Logs and branches knock against a splitter's cylinder, its fittings and a stowed coupler. We want a guard over them. One long side will be closed by a separate flat wall; design the rest, the other side and the top, as one piece.

Datum: the beam's mount end and its deck face.
- Beam and deck: 140 mm wide. Tapped M8 holes in the beam's sides, 32 mm below the deck face, at 514 and 876 mm.
- Cylinder: 130 mm across, axis 130 mm above the deck.
- Tallest item inside: a capped coupler, 49 mm across, centred 226 mm above the deck and 42 mm off centre, about 280 to 410 mm along.
- Hoses leave at the mount end. The pusher's upright part works beyond 950 mm; its sole, 130 mm wide, runs in to 820 mm.

It must come off for service. Rain and mud; no working load. 600 a year.

A U this deep can't leave the press brake, so the piece is an L: one side and the top with a single bend, which any brake can make. The separate wall then closes it.

It is laser cut from 3 mm mild steel S235, which folds easily at a 3 mm inside radius, and painted. The length is 764 mm, from 158 to 922 mm, with both ends open; the hoses leave at the rear.

The side lies against the beam, which leaves 5 mm beside the cylinder. The height is 310 mm, from 53 mm below the deck face. The top's inner face is therefore 254 mm above the deck and clears the coupler's cap by 3.5 mm.

Two 9 mm holes take the M8 screws with some play. The side's lower edge has a sloped corner at the rear and a notch of 28 × 75 mm at the front; its corners are rounded to 5 mm.

The model, in OpenSCAD:

```openscad
/*
Cover.

x = 0 is its rear end, 158 mm from the beam's mount end; y = 0 is the beam's side, where the cover's side lies;
z = 0 is its lower edge, 53 mm below the deck face. BEAM_Z, DECK, COVER_Z and SCREW_Z are heights over the floor,
with the splitter on its shipping stand; only their differences shape the part.
*/

$fn = 96;
eps = 0.01;

TUBE = 40;
FOOT_H = 70;
BEAM = 140;
DECK_T = 10;
BEAM_Z = FOOT_H + TUBE;
DECK = BEAM_Z + BEAM + DECK_T;
COVER_X = 158;
COVER_L = 764;
COVER_H = 310;
COVER_T = 3;
COVER_R = 3;
COVER_Z = DECK - 53;
COVER_CHAMFER = [44, 62];
COVER_NOTCH = [28, 75];
COVER_FILLET = 5;
SCREW_X = [514, 876];
SCREW_Z = DECK - 32;
SCREW_CLEAR = 9;

outside = COVER_R + COVER_T;
bend_z = COVER_H - outside;

function arc(r, from, to, steps = $fn / 4) = [
    for (i = [0:steps])
        let (a = from + (to - from) * i / steps)
        [COVER_R + r * cos(a), bend_z + r * sin(a)]
];

module cover_wall(height) {
    difference() {
        // the outline runs past the top edge, so that its upper corners stay sharp
        intersection() {
            offset(r = COVER_FILLET) offset(r = -2 * COVER_FILLET) offset(delta = COVER_FILLET)
                polygon([
                    [0, height + 4 * COVER_FILLET],
                    [0, COVER_CHAMFER[1]],
                    [COVER_CHAMFER[0], 0],
                    [COVER_L - COVER_NOTCH[0], 0],
                    [COVER_L - COVER_NOTCH[0], COVER_NOTCH[1]],
                    [COVER_L, COVER_NOTCH[1]],
                    [COVER_L, height + 4 * COVER_FILLET],
                ]);
            translate([-1, -1]) square([COVER_L + 2, height + 1]);
        }
        for (x = SCREW_X)
            translate([x - COVER_X, SCREW_Z - COVER_Z]) circle(d = SCREW_CLEAR);
    }
}

module wall() {
    rotate([90, 0, 0]) linear_extrude(COVER_T) cover_wall(bend_z);
}

module top() {
    rotate([90, 0, 90]) linear_extrude(COVER_L)
        polygon(concat(
            [[-COVER_T, bend_z - eps]],
            arc(outside, 180, 90),
            [[BEAM + COVER_T, COVER_H], [BEAM + COVER_T, COVER_H - COVER_T]],
            arc(COVER_R, 90, 180),
            [[0, bend_z - eps]]
        ));
}

union() {
    wall();
    top();
}
```
